A robot arm's fixed base, where its cable enters. Heights are from the table, angles from the cable outlet.

- Table: four M8 bolts with 15 mm washers on a 132 mm circle at 45°, tightened with the arm in place; two 8 mm pins there at 90° and 270°.
- First joint: a 108 mm flange, let in 2 mm, seats at 76 mm; eight M4 on a 99 mm circle from 22.5°; a 4 mm dowel there at 180°. A 116 mm barrel turns just above 78 mm; its zero mark meets the foot's at 225°. The cable's wires go up through a tube of 15 mm bore, whose 21.8 mm collar stands 1.5 mm out below the flange.
- Cable: M16 × 1.5 gland at 22 mm height; M3 screen screw from below at 22°, 62 mm out, 14 mm up. Earth lead: 7 mm hole at 180°, M4 screw at 197°, both at 10.5 mm.
- Underneath: a 141.2 mm cover, notched round bolts and pins, upper face at 4 mm; four M3 on a 102 mm circle at 45°; 2 mm foam pressed to 1.35 mm.
- Overturning moment 195 N m; IP54; 3,000 a year.

The foot has to turn a hollow joint seat into a wide, sealed base, and 3,000 a year carries a die. I cast it in A380, with the inside opening downward and tapering that way.

It is 149 mm across at the table and narrows to the barrel's 116 mm. Four pockets, open outward above a 17 mm rim, let a key come down to the bolts beside the barrel. The bolt rows are 93 mm apart, so 195 N m puts about 195 / (2 × 0.093) = 1.05 kN on each of two bolts. With the arm out over one bolt, the opposite one holds alone, 132 mm away: 195 / 0.132 = 1.48 kN. That is the worst case, and still small beside the 10 kN or so to which an M8 is tightened.

The neck wall is 4.5 mm. The top is 7 mm thick, 5 mm under the flange, so bosses run down inside to give the M4 threads their 10 mm. A ledge all round at 5.35 mm leaves the foam its 1.35 mm. The cover stops on four pads, which keeps that squeeze the same however hard the screws are tightened. Seats, threads and pin holes are machined.

The model, in build123d:

```python
"""Foot."""

import math
from functools import cache
from build123d import *

SHOULDER_Z = 152
RECESS = 2  # pilot of an output flange in the next link
LEAD = 0.4
UNDERSIZE = 0.01  # of the reamer, where a dowel is to sit fast
STOCK = 0.5  # machining stock on die castings
MARK_D, MARK_DEEP, MARK_LONG = 1.5, 0.4, 4  # zero marks beside the seams
PITCH = {2: 0.4, 2.5: 0.45, 3: 0.5, 4: 0.7, 5: 0.8, 6: 1}
CLEARANCE = {2: 2.2, 2.5: 2.9, 3: 3.4, 4: 4.5, 5: 5.5, 6: 6.6, 8: 9}
JOINT = dict(
    size=("Large", "Small"),
    # housing and cap
    r=(58, 39), top=(138, 101), branch_z=(74, 54), side=(64, 48), blend=(4, 5),
    cap_screw=(3, 2.5), cap_screw_r=(52.5, 34.5), cap_bevel=(10, 7.5), cap_sink=(6, 5),
    # inside of the housing
    bore=(54.5, 36), lip_seal_r=(56.5, 37.5), lip_seal_w=(4, 2.5), ledge_t=(8, 6), ledge_r=(50.5, 32.5),
    cap_spigot=(55.7, 36.7), cast_bore=(55.2, 36.5), rib=(3.5, 2.6), window_r=(53.2, 34.5), window_half=(44, 28), boss=(4, 3.2),
    # bolt circle of output flange and gear case lugs
    count=(8, 6), screw=(4, 3), screw_r=(49.5, 32), lug_at=(14, 26), lug_w=(21, 13), lug_z=(10, 6.5), lug_t=(9, 7), housing_screw_l=(16, 12),
    flange_r=(54, 35.5), flange_top=(5, 3), flange_screw_l=(16, 10), tap_deep=(10, 7), dowel=(4, 3), dowel_l=(10, 8), lug_dowel_r=(51, 33.4),
    # cable tube, with its seal and bearing in the motor shaft
    pilot_r=(10, 5.5), tube_r=(8.5, 5), tube_bore=(7.5, 4), tube_seal_r=(11.5, 7), tube_ball_r=(11.5, 7.5),
    # crossed roller bearing and strain wave gear, sizes 25 and 14
    cross_r=(42.5, 26), cross_w=(15, 10), roller_r=(29.5, 15.5), roller=(4, 2.5), cross_seal_r=(32, 17), cross_seal_w=(2, 1.4),
    cup_l=(22, 18.5), cup_r=(31.5, 17.7), cup_boss=(20, 11.5), cup_boss_t=(4, 2.5), cup_screw=(6, 3), cup_screw_r=(15, 8.5), cup_screw_l=(25, 16),
    cup_dowel=(4, 2), cup_dowel_r=(17, 9.7), cup_dowel_l=(24, 16), pin_undersize=(UNDERSIZE, 0),
    cam_r=(14, 8.5), nose=(4.5, 3.5), clip_r=(13.3, 8.1), clip_t=(1.5, 1), clip_w=(3.2, 2.3),  # DIN 471, 28 and 17
    spline_r=(42.5, 25), spline_w=(10, 6), gear_screw_r=(37.5, 22), gear_screw_l=(50, 35), gear_thread=(8, 5),
    flange_window=(11, 14), flange_window_at=(31.5, 36), gear_ring=(66, 38), gear_cord=(1, 0.6), spline_dowels=(4, 0),
    # motor, its case, shaft and bearings
    case_r=(45, 28), floor_t=(4, 2.5), stack_z=(67, 48), stack=(16, 8), end_turns=(5.5, 4), stator_r=(42.5, 25), stator_rim=(2.2, 1.6),
    stator_bore=(31.5, 17.5), rotor_bore=(25.5, 13), journal=(15, 10), ball_r=(21, 13.5), ball_w=(7, 4), seal_r=(18.5, 12.5), seal_w=(4, 3),
    shoulder=(16.3, 11), shaft_end=(14, 9.5), shaft_bore=(10.5, 6.25), flat=(1, 0.5), washer_h=(2, 1.4), washer_t=(0.5, 0.3), washer_bore=(17.5, 11.6),
    # the fixed rear bearing: its retainer, and its snap ring, SW 30 and SW 20
    lip_r=(19.5, 12.5), retainer_r=(29, 17.4), retainer_t=(2, 1.5), retainer_screw=(3, 2), retainer_screw_r=(25.5, 15.5), retainer_screw_l=(8, 6),
    snap_r=(14.5, 9.6), snap_t=(1.5, 1.2), snap_w=(2.3, 1.75), snap_groove=(1.6, 1.5),
    # rear plate, brake, encoders and board
    plate_top=(95, 65), plate_t=(5, 4), pin=(3, 2.5), pillar_r=(45.5, 27.7), pillar_l=(25, 19), pillar_stud=(8, 6), pillars=(4, 3), pillar_at=(0, 72), lobe=(3.2, 2.8),
    brake_r=(36, 21), brake_l=(17, 11), brake_screw_r=(32, 18), brake_screw_l=(18, 12), motor_ring=(27, 19), output_ring=(20, 12.5),
    pole_pairs=({"motor": 64, "output": 46}, {"motor": 44, "output": 28}),
    board_r=(45, 28.5), board_dowel=(3, 2), board_dowel_r=(39.5, 22.5), board_dowel_l=(35, 26), motor_at=(120, 125), brake_at=(305, 280), lead_notch=(7, 6),
    side_tie=((35.5, 15), (21.5, 10.5)), middle_tie=(13.5, 9.5), tie_slot=((5, 2), (3.5, 1.5)), tie_bridge=(4, 3),
    # the board's power sockets: the middle of the pins, and the way of the mouth
    middle_plug=((20, 29.5, 180), (16.5, 17, 180)), side_plug=((28, -20, 90), (14.5, -15.5, 90)), motor_plug=((-29, -20, 90), (-18.8, -13, 90)),
)
CAP_T = 2.5
RIB_FLANK = 5
PLATE_PILOT, READ_HEAD, READ_GAP, RING_STEP = 1.5, 0.9, 0.4, 0.25  # the read head is a DFN-16 to JEDEC MO-229
ENCODER_BOARD_T = 0.8
SOLDER = 0.05
TUBE_BALL_W = 4
HUB_GAP = 0.6
POLE = 1.28
TRACK_GAP = 3.6
RING_DISC = 1
RING_GAP = 0.5
LUG_DOWEL_AT = 135
LARGE, SMALL = (type("Joint", (), {name: pair[i] for name, pair in JOINT.items()}) for i in (0, 1))
for j in (LARGE, SMALL):  # heights that follow from these
    j.rim = j.top - CAP_T
    j.lug_middle = j.lug_at - (j.lug_at - LUG_DOWEL_AT) % (360 / j.count) / 2
    j.ledge_z = j.lug_z + j.lug_t
    j.cup_z = j.flange_top + j.cross_w
    j.spline_z = j.cup_z + j.cup_l
    j.floor_z = j.spline_z + j.spline_w
    j.nose_z = j.spline_z - j.nose
    j.skirt = j.spline_w / 2 - 0.25
    j.gear_seat = j.floor_z + j.gear_thread - j.gear_screw_l
    j.washer_z = j.floor_z + j.seal_w + 0.5
    j.front_z = j.washer_z + j.washer_h
    j.retainer_z = j.stack_z + j.stack + HUB_GAP
    j.rear_z = j.retainer_z + j.retainer_t
    j.snap_z = j.rear_z + j.ball_w
    j.plate_z = j.plate_top - j.plate_t
    j.case_top = j.plate_z + PLATE_PILOT
    j.brake_top = j.plate_top + j.brake_l
    j.hub_top = j.brake_top - 6
    j.hub_r = j.shaft_end + 1.75
    j.board_z = j.plate_top + j.pillar_l
    j.encoder_board_z = j.board_z - SOLDER - ENCODER_BOARD_T
    j.head_z = j.encoder_board_z - SOLDER
    j.ring_top = j.head_z - READ_HEAD - READ_GAP
    j.web_z = j.brake_top + RING_GAP
    j.shaft_top = j.ring_top - RING_DISC - RING_GAP
    j.tube_ball_z = j.web_z - HUB_GAP - TUBE_BALL_W
    j.pin_oversize = UNDERSIZE - j.pin_undersize  # no reamer is under 2, so the 2 mm dowels are oversize instead
    j.ring_bore = {"motor": j.shaft_end, "output": j.tube_r - RING_STEP}
    j.track = {name: pairs * POLE / math.pi - TRACK_GAP / 2 for name, pairs in j.pole_pairs.items()}  # between the master and the nonius track
FOOT_R, FOOT_RIM, FOOT_NECK, FOOT_H = 74.5, 17, 65, SHOULDER_Z - LARGE.branch_z
BOLT_R, POCKET_NOSE, POCKET_IN, POCKET_ANGLE = 66, 10, 58.48, 45
FOOT_WALL, FOOT_DECK, FOOT_EYE, DOWEL_R, DOWEL_D, DOWEL_DEEP = 4.5, 7, 20, 66, 8, 10
BOLT_BOSS, DOWEL_BOSS = 7.5, 5.5
COVER_Z = 4
COVER_R = 70.6
COVER_PLAY = 0.4
COVER_SCREW_R = 51
COVER_THREAD = 6
GASKET_ROOM = 1.35
GASKET_LEDGE = 2.4
COVER_PAD = 3
SCREEN_R, SCREEN_AT, SCREEN_Z = 62, 22, 14  # where the cable's screens are earthed
GLAND_Z, GLAND_X = 22, 69  # M16 x 1.5
EARTH_Z = 10.5
EARTH_HOLE = 7
EARTH_AT = 197
Z = Vector(0, 0, 1)
ON, UNDER = (Align.CENTER, Align.CENTER, Align.MIN), (Align.CENTER, Align.CENTER, Align.MAX)
CUT = Mode.SUBTRACT


def polar(r, angle, z=0):
    return Vector(r * math.cos(math.radians(angle)), r * math.sin(math.radians(angle)), z)


def frame(origin, z, x):
    return Location(Plane(origin=origin, x_dir=x, z_dir=z))


FOOT_HOLES_AT = 22.5


def broken(corners):
    """Corners (r, z) as they are; (r, z, c) is chamfered by c."""
    points = []
    for i, (r, z, *c) in enumerate(corners):
        for other in (corners[i - 1], corners[(i + 1) % len(corners)]) if c else ():
            share = c[0] / math.dist((r, z), other[:2])
            points.append((r + (other[0] - r) * share, z + (other[1] - z) * share))
        points += [] if c else [(r, z)]
    return points


def section(*corners, plane=Plane.XZ):
    """Half the section of a round body, through corners (r, z)."""
    with BuildSketch(plane) as half:
        with BuildLine():
            Polyline(*broken(corners), close=True)
        make_face()
    return half.sketch


def to_axis(corners, plane=Plane.XZ):
    """The section between a contour and the axis."""
    return section((0, corners[0][1]), *corners, (0, corners[-1][1]), plane=plane)


FLIP = Rot(180, 0, 0)


def circle_of(r, count, start=0, z=0):
    return [Location(polar(r, start + 360 / count * i, z), (0, 0, start + 360 / count * i)) for i in range(count)]


def radial(r, angle, z):
    """A place on a round wall, its z pointing outward."""
    return frame(polar(r, angle, z), polar(1, angle), Z)


def vee(nose, inner, z, angle, flank=POCKET_ANGLE):
    """Plan of a bolt pocket or a rib: a vee with a round nose, open outward."""
    centre = Vector(inner + nose, 0)
    left, right = (centre + polar(nose, way * (90 + flank)) for way in (1, -1))
    with BuildSketch(Plane(origin=(0, 0, z), x_dir=polar(1, angle), z_dir=Z)) as plan:
        with BuildLine():
            ThreePointArc(left, (inner, 0), right)
            Polyline(right, right + polar(28, -flank), left + polar(28, flank), left)
        make_face()
    return plan.sketch


def rib(r, angle, nose, top, foot, draft):
    """A rib that stands in from a round wall, the middle of its nose at r; it grows by draft toward its foot."""
    with BuildPart() as web:
        loft([vee(wide, r - wide, z, angle, RIB_FLANK) for wide, z in ((nose + draft, foot), (nose, top))])
    return web.part


def run_out(d):
    return 3 * PITCH[d]


def tapped(d, deep):
    """A blind thread, with the tap drill's run-out and point."""
    core, end = (d - PITCH[d]) / 2, deep + run_out(d)
    with BuildPart() as hole:
        revolve(to_axis([(d / 2, 0), (d / 2, -deep), (core, -deep), (core, -end), (0.01, -end - 0.6 * core)]))
    return hole.part


REAM_STOCK, REAM_RUN_OUT, DOWEL_ROOM = 0.1, 1, 0.5


def reamed(d, deep):
    """A blind pin hole, with the drill's run-out and point."""
    core, end = d / 2 - REAM_STOCK, deep + REAM_RUN_OUT
    with BuildPart() as hole:
        revolve(to_axis([(d / 2, 0), (d / 2, -deep), (core, -deep), (core, -end), (0.01, -end - 0.6 * core)]))
    return hole.part


def dowel_hole(j):
    """For a dowel that stands out by its own diameter."""
    return reamed(j.dowel, j.dowel + DOWEL_ROOM)


def flange_holes(j, z=0, start=0):
    return circle_of(j.screw_r, j.count, start, z)


def flange_dowel(j, z=0, start=0):
    return Pos(polar(j.screw_r, start + 180 - 180 / j.count, z))


def recess(j, z):
    """Contour of the seat for an output flange, in a face at z."""
    return [(j.flange_r + LEAD, z), (j.flange_r, z - LEAD), (j.flange_r, z - RECESS)]


def mark_r(r):
    return r + MARK_D / 2 - MARK_DEEP


def neck_of(j):
    return j.r - 0.2


def foot_bolts(z=0):
    return circle_of(BOLT_R, 4, 45, z)


def cover_holes(z=0):
    return circle_of(COVER_SCREW_R, 4, 45, z)


def foot_dowels(z=0):
    return circle_of(DOWEL_R, 2, 90, z)


@cache
def foot_skin():
    seat = [(LARGE.flange_r - STOCK, FOOT_H + STOCK), (LARGE.flange_r - STOCK - 0.2, FOOT_H + STOCK - RECESS)]
    with BuildPart() as skin:
        revolve(to_axis([(FOOT_R, -STOCK), (FOOT_R - 0.3, FOOT_RIM), (LARGE.r, FOOT_NECK), (LARGE.r - 0.2, FOOT_H + STOCK), *seat]))
        for angle in range(45, 360, 90):
            loft([vee(POCKET_NOSE, POCKET_IN, FOOT_RIM, angle), vee(POCKET_NOSE + 0.44, POCKET_IN - 0.44, FOOT_NECK, angle)], mode=CUT)
    return skin.part


@cache
def foot_room():
    """As cast from below: a ledge all round for the gasket; walls behind the pockets; bosses for bolts, dowels, cover, gland, screens and J1"""
    deck, ledge, mouth = FOOT_H - FOOT_DECK, COVER_Z + GASKET_ROOM, COVER_R + COVER_PLAY
    wall = mouth - GASKET_LEDGE
    with BuildPart() as room:
        revolve(to_axis([(mouth + 0.2, -STOCK), (mouth - 0.05, ledge), (wall, ledge), (wall - 0.6, FOOT_RIM + 5),
                         (LARGE.r - FOOT_WALL, FOOT_NECK - 1), (LARGE.r - FOOT_WALL - 0.3, deck), (FOOT_EYE + 0.4, deck, 1.5), (FOOT_EYE, FOOT_H + STOCK)]))
        for angle in range(45, 360, 90):
            loft([vee(POCKET_NOSE + 3, POCKET_IN - 3, FOOT_RIM - 5, angle), vee(POCKET_NOSE + 4.2, POCKET_IN - 4.2, deck, angle)], mode=CUT)
            add(rib(COVER_SCREW_R, angle, COVER_PAD + 0.3, ledge, deck, 1), mode=CUT)
        with Locations(*cover_holes(COVER_Z)):  # the cover stops on these pads
            Cone(COVER_PAD - 0.1, COVER_PAD, GASKET_ROOM, align=ON, mode=CUT)
        add(rib(SCREEN_R, SCREEN_AT, COVER_PAD + 0.3, SCREEN_Z, deck, 1), mode=CUT)
        add([rib(LARGE.screw_r, FOOT_HOLES_AT + 360 / LARGE.count * i, LARGE.boss, deck - 10, deck, 0.4) for i in range(LARGE.count)], mode=CUT)
        add(rib(LARGE.screw_r, 180, LARGE.boss, deck - 3, deck, 0.2), mode=CUT)
        with Locations((FOOT_R + 17, 0, ledge)):
            Cone(27, 27.8, 40, align=ON, mode=CUT)
        for holes, boss, top, draft in ((foot_dowels, DOWEL_BOSS, 62, 0.6), (foot_bolts, BOLT_BOSS, FOOT_RIM - 1, 0.4)):
            stub = rib(0, 0, boss - 0.1, -STOCK, ledge, 0.2)
            with Locations(*holes()):
                add(stub, mode=CUT)
            with Locations(*holes(ledge)):
                Cone(boss + GASKET_LEDGE, boss + GASKET_LEDGE + draft, top - ledge, align=ON, mode=CUT)
        for hole in foot_dowels():  # cored deep, leaning in with the wall
            for x, z, r in ((0, -STOCK, 3.4), (-0.9, 33, 1.9)):
                with BuildSketch(Plane(hole * Pos(x, 0, z))):
                    Circle(r)
            loft()
        with Locations(*foot_bolts(-STOCK)):
            Cone(4.2, 3.6, FOOT_RIM + STOCK, align=ON)
    return room.part


GLAND_SEAT, GLAND_WALL = 23, 6
FOOT_MARK, FOOT_DOWEL = polar(mark_r(neck_of(LARGE)), 225, FOOT_H), flange_dowel(LARGE, FOOT_H - RECESS, FOOT_HOLES_AT)
SCREEN_HOLE = Location(polar(SCREEN_R, SCREEN_AT, SCREEN_Z), (0, 0, SCREEN_AT)) * FLIP

with BuildPart() as foot:
    add(foot_skin())
    add(foot_room(), mode=CUT)
    Box(4 * FOOT_R, 4 * FOOT_R, FOOT_H, align=ON, mode=Mode.INTERSECT)
    revolve(to_axis(recess(LARGE, FOOT_H)), mode=CUT)
    for thread, holes in ((tapped(LARGE.screw, LARGE.tap_deep), flange_holes(LARGE, FOOT_H - RECESS, FOOT_HOLES_AT)), (tapped(3, COVER_THREAD), [SCREEN_HOLE, *[hole * FLIP for hole in cover_holes(COVER_Z)]])):
        with Locations(*holes):
            add(thread, mode=CUT)
    with Locations(*foot_bolts()):
        Cylinder(CLEARANCE[8] / 2, FOOT_RIM, align=ON, mode=CUT)
    pin_hole = reamed(DOWEL_D, DOWEL_DEEP)
    with Locations(*[hole * FLIP for hole in foot_dowels()]):  # 8 H7 for the table's pins
        add(pin_hole, mode=CUT)
    pin_hole = dowel_hole(LARGE)
    with Locations(FOOT_DOWEL):
        add(pin_hole, mode=CUT)
    with Locations(radial(GLAND_X, 0, GLAND_Z)):
        Cylinder(GLAND_SEAT / 2, 10, align=ON, mode=CUT)
        Cylinder(8, GLAND_WALL, align=UNDER, mode=CUT)
    for angle, d in ((180, EARTH_HOLE), (EARTH_AT, 4)):
        with Locations(radial(FOOT_R, angle, EARTH_Z)):
            Cylinder(d / 2, 9, align=UNDER, mode=CUT)
    with Locations(FOOT_MARK):
        Cylinder(MARK_D / 2, MARK_LONG, align=UNDER, mode=CUT)

result = foot.part
```
